- This housing joins the two shafts of a right-angle gearbox and holds their bevel gears in grease.
- Datum: the crossing of the axes. The output runs forwards, the motor axis down.
- Output side: joint face at 76.5 mm. A sleeve has a 73.98 mm pilot starting at 42 and a 99.9 mm flange on a shim at 64.
- Motor side: joint face at 70 mm. A sleeve has a 73.98 mm pilot starting at 42 and its shim on that face.
- Each sleeve takes six M5 screws on an 84 mm circle, every 60° from 30°.
- Joint screws, M6 on 110 mm circles: housing threads at ±30° and ±120° from the top; adapter screws at 60° from the rear, then every 90°. 4 mm dowels on the same circles, 60° from the top and 30° from the rear. Angles run to the right.
- The gears are 72.8 mm across, between 24 and 38 mm out on each axis.
- Heads of M5 mounting screws, 8.5 mm wide on a 135 mm circle about the output axis, every 45° from 22.5°, face back at 117.5 mm and must stay within reach of a hex key.
- Load: 66 Nm about each axis, reversing. Wash-down; low mass matters.
- Quantity: 500 a year.

Two seats must stand square to each other, in a light body that holds grease. I mill it from 6061-T6 billet: 500 a year does not call for a pattern, and wrought metal seals well in thin walls. Both seats and joint faces are finished in one clamping.

The section is a 115 mm square. The heads of the mounting screws start 67.5 × cos 22.5° - 4.25 = 58.1 mm from the axis, 0.6 mm outside its side faces. The two lowest have the motor leg 60 mm behind them, which leaves room for a short hex key.

The 74 mm seats let the 72.8 mm gears through, so the back stays solid and needs no cover. Behind the seats the bores widen to 88 and 76 mm.

The housing screws enter from behind. The upper two lie in open channels, which leave 4.2 mm of wall to the chamber; the lower two go down 11 mm bores. A domed back of 150 mm radius and grooves along the edges finish the outside, which is anodised against wash-down.

The model, in CadQuery:

```python
"""Elbow."""

from math import acos, asin, cos, degrees, radians, sin, sqrt, tan
import cadquery as cq

EDGE = 0.5  # chamfer on joint faces and seats
LEAD_IN = 1  # chamfer where the motor-side sleeve enters with its seal; also the drill's extra depth below a reamed hole
M5 = 5
M6, M6_CLEAR, M6_HEAD_BORE = 6, 6.6, 11
TAP_DRILL = {5: 4.2, 6: 5, 8: 6.8, 10: 9}
JOINT_CIRCLE = 110  # screws and dowels of both joint faces
DOWEL_D = 4
DOWEL_L = 12
DOWEL_FIT = 0.02
OUTPUT_BEARING = (70, 100, 20, 16, 12, 7, 31)  # taper roller bearing 32914 of the output; only its outside, 100, counts here: the bore at the output joint face has the same size
SLEEVE_D = 74
SLEEVE_SCREWS = (30, 90, 150, 210, 270, 330)
SLEEVE_CIRCLE = 84
SLEEVE_THREAD_L, SLEEVE_DRILL_L = 12, 15
SQUARE, CORNER_D = 115, 132  # its section, which the adapter's neck repeats
OUTPUT_JOINT, INPUT_JOINT = 76.5, 70  # stations of the joint faces
DOME_R = 150  # about the point where the planes of the joint faces meet
THROAT_R = 4  # inner corner
GROOVE_AT, GROOVE_R = 37, 7  # edge grooves: walls from the axis, root radius
CHANNEL_SIDE, CHANNEL_FLOOR, CHANNEL_R, CHANNEL_END = 19.5, 41, 8, 33  # leads to the upper screws
UPPER_SCREWS, LOWER_SCREWS = (30, -30), (120, -120)  # degrees from the top
UPPER_GRIP = 26.5
LOWER_GRIP = 46.5
ADAPTER_SCREWS = (60, 150, 240, 330)
HOUSING_DOWEL, ADAPTER_DOWEL = 60, 30  # degrees
JOINT_THREAD_L, JOINT_DRILL_L = 16, 19
OUTPUT_SPIGOT_D = OUTPUT_BEARING[1]
OUTPUT_LEAD = 0.8
FLANGE_FLOOR, SEAT_END = 64, 40  # stations of the counterbore for the driven sleeve, and of the inner end of both seats
CHAMBER_D, INPUT_CHAMBER_D, CHAMBER_PAST = 88, 76, 15  # both bores widen behind their seats, and end this far past the crossing
# Outlines of the bores as (diameter, station)
OUTPUT_BORE = [(OUTPUT_SPIGOT_D + 2 * OUTPUT_LEAD, OUTPUT_JOINT), (OUTPUT_SPIGOT_D, OUTPUT_JOINT - OUTPUT_LEAD), (OUTPUT_SPIGOT_D, FLANGE_FLOOR),
               (SLEEVE_D + 2 * EDGE, FLANGE_FLOOR), (SLEEVE_D, FLANGE_FLOOR - EDGE), (SLEEVE_D, SEAT_END),
               (CHAMBER_D, SEAT_END - (CHAMBER_D - SLEEVE_D) / 2), (CHAMBER_D, -CHAMBER_PAST)]
INPUT_BORE = [(SLEEVE_D + 2 * LEAD_IN, INPUT_JOINT), (SLEEVE_D, INPUT_JOINT - LEAD_IN), (SLEEVE_D, SEAT_END),
              (INPUT_CHAMBER_D, SEAT_END - (INPUT_CHAMBER_D - SLEEVE_D) / 2), (INPUT_CHAMBER_D, -CHAMBER_PAST)]
OUTPUT_AXIS = cq.Plane(origin=(0, 0, 0), xDir=(0, 0, 1), normal=(-1, 0, 0))
INPUT_AXIS = cq.Plane(origin=(0, 0, 0), xDir=(1, 0, 0), normal=(0, 0, -1))


def polar(r, angle):
    return r * cos(radians(angle)), r * sin(radians(angle))


def turned(outline):
    """A solid turned about Z from (diameter, z) corners, closed along the axis."""
    points = [(0, outline[0][1]), *[(d / 2, z) for d, z in outline], (0, outline[-1][1])]
    return cq.Workplane("XZ").polyline(points).close().revolve(360, (0, 0, 0), (0, 1, 0)).val()


def blind_hole(d, depth, drill_d, drill_depth):
    """A blind hole that goes down from z = 0: d to its depth, then the drill with its 118 degree point."""
    point = drill_depth + drill_d / 2 / tan(radians(59))
    profile = [(0, 0), (d / 2, 0), (d / 2, -depth), (drill_d / 2, -depth), (drill_d / 2, -drill_depth), (0, -point)]
    return cq.Workplane("XZ").polyline(profile).close().revolve(360, (0, 0, 0), (0, 1, 0)).val()


def tapped_hole(d, depth, drill_depth):
    return blind_hole(d, depth, TAP_DRILL[d], drill_depth)


def reamed_hole(d, depth):
    return blind_hole(d, depth, round(d - 0.2, 1), depth + LEAD_IN)


def corner_waste(section, grooved):
    """What the elbow loses from its two corners on the workplane's +x side."""
    reach = SQUARE / 2 + 1
    r = CORNER_D / 2
    edge = degrees(acos(reach / r))
    groove = degrees(asin(GROOVE_AT / r))
    root = GROOVE_AT + GROOVE_R * (1 - sqrt(0.5))
    for s in (1, -1):
        section = section.moveTo(*polar(r, s * edge))
        if grooved:
            section = (
                section.threePointArc(polar(r, s * (edge + groove) / 2), polar(r, s * groove))
                .lineTo(GROOVE_AT + GROOVE_R, s * GROOVE_AT)
                .threePointArc((root, s * root), (GROOVE_AT, s * (GROOVE_AT + GROOVE_R)))
                .lineTo(*polar(r, s * (90 - groove)))
                .threePointArc(polar(r, s * (90 - (edge + groove) / 2)), polar(r, s * (90 - edge)))
            )
        else:
            section = section.threePointArc(polar(r, s * 45), polar(r, s * (90 - edge)))
        section = section.lineTo(reach, s * reach).close()
    return section


half = SQUARE / 2
output_face = cq.Workplane(OUTPUT_AXIS).workplane(offset=OUTPUT_JOINT)
input_face = cq.Workplane(INPUT_AXIS).workplane(offset=INPUT_JOINT)
elbow = (
    cq.Workplane("XZ")
    .polyline([(-OUTPUT_JOINT, half), (-OUTPUT_JOINT, -half), (-half, -half), (-half, -INPUT_JOINT), (half, -INPUT_JOINT), (half, half)])
    .close()
    .extrude(half, both=True)
    .edges("|Y")
    .edges(cq.selectors.NearestToPointSelector((-half, 0, -half)))
    .fillet(THROAT_R)
)

# Upper grooves, rounded rear corners, and the grooves round the throat
elbow = elbow.cut(corner_waste(output_face, True).extrude(-OUTPUT_JOINT - half))
elbow = elbow.cut(corner_waste(input_face, False).extrude(-INPUT_JOINT - half))
way = (
    cq.Workplane("XZ")
    .moveTo(-OUTPUT_JOINT, -half)
    .lineTo(-half - THROAT_R, -half)
    .threePointArc(
        (-half - THROAT_R * (1 - sqrt(0.5)), -half - THROAT_R * (1 - sqrt(0.5))),
        (-half, -half - THROAT_R),
    )
    .lineTo(-half, -INPUT_JOINT)
    .wire()
)
throat = cq.Workplane(cq.Plane(origin=(-OUTPUT_JOINT, 0, 0), xDir=(0, 0, -1), normal=(1, 0, 0)))
elbow = elbow.cut(corner_waste(throat, True).sweep(way))

dome = cq.Workplane("XY").sphere(DOME_R).rotate((0, 0, 0), (0, 0, 1), 180).translate((-OUTPUT_JOINT, 0, -INPUT_JOINT))
elbow = elbow.intersect(dome)

# Channels to the upper screws
channel = (
    cq.Workplane("YZ", origin=(CHANNEL_END - OUTPUT_JOINT, 0, 0))
    .moveTo(CHANNEL_SIDE, CHANNEL_FLOOR)
    .rect(half, half, centered=False)
    .extrude(SQUARE)
    .edges("|X")
    .edges("<Z")
    .edges("<Y")
    .fillet(CHANNEL_R)
)
elbow = elbow.cut(channel).cut(channel.mirror("XZ"))
elbow = elbow.faces("<X or <Z").edges().chamfer(EDGE)

# Seats of both sleeves, the bevel chamber and the sleeves' threads
sleeve_thread = tapped_hole(M5, SLEEVE_THREAD_L, SLEEVE_DRILL_L)
for axis, bore, face in ((OUTPUT_AXIS, OUTPUT_BORE, FLANGE_FLOOR), (INPUT_AXIS, INPUT_BORE, INPUT_JOINT)):
    elbow = elbow.cut(cq.Workplane(obj=turned(bore).moved(cq.Location(axis))))
    for a in SLEEVE_SCREWS:
        place = cq.Location(axis) * cq.Location(cq.Vector(*polar(SLEEVE_CIRCLE / 2, a), face))
        elbow = elbow.cut(cq.Workplane(obj=sleeve_thread.moved(place)))

# Housing screws
for angles, grip in ((UPPER_SCREWS, UPPER_GRIP), (LOWER_SCREWS, LOWER_GRIP)):
    places = [polar(JOINT_CIRCLE / 2, a) for a in angles]
    shanks = cq.Workplane(OUTPUT_AXIS).workplane(offset=OUTPUT_JOINT).pushPoints(places).circle(M6_CLEAR / 2).extrude(-grip)
    heads = cq.Workplane(OUTPUT_AXIS).workplane(offset=OUTPUT_JOINT - grip).pushPoints(places).circle(M6_HEAD_BORE / 2).extrude(-SQUARE)
    elbow = elbow.cut(shanks).cut(heads)

# Adapter threads and both dowels
adapter_thread = tapped_hole(M6, JOINT_THREAD_L, JOINT_DRILL_L)
for a in ADAPTER_SCREWS:
    place = cq.Location(cq.Vector(*polar(JOINT_CIRCLE / 2, a), -INPUT_JOINT), cq.Vector(1, 0, 0), 180)
    elbow = elbow.cut(cq.Workplane(obj=adapter_thread.moved(place)))
dowel_hole = reamed_hole(DOWEL_D - DOWEL_FIT, DOWEL_L / 2)
for place in (
    cq.Location(cq.Vector(*polar(JOINT_CIRCLE / 2, ADAPTER_DOWEL), -INPUT_JOINT), cq.Vector(1, 0, 0), 180),
    cq.Location(OUTPUT_AXIS) * cq.Location(cq.Vector(*polar(JOINT_CIRCLE / 2, HOUSING_DOWEL), OUTPUT_JOINT)),
):
    elbow = elbow.cut(cq.Workplane(obj=dowel_hole.moved(place)))

result = elbow
```
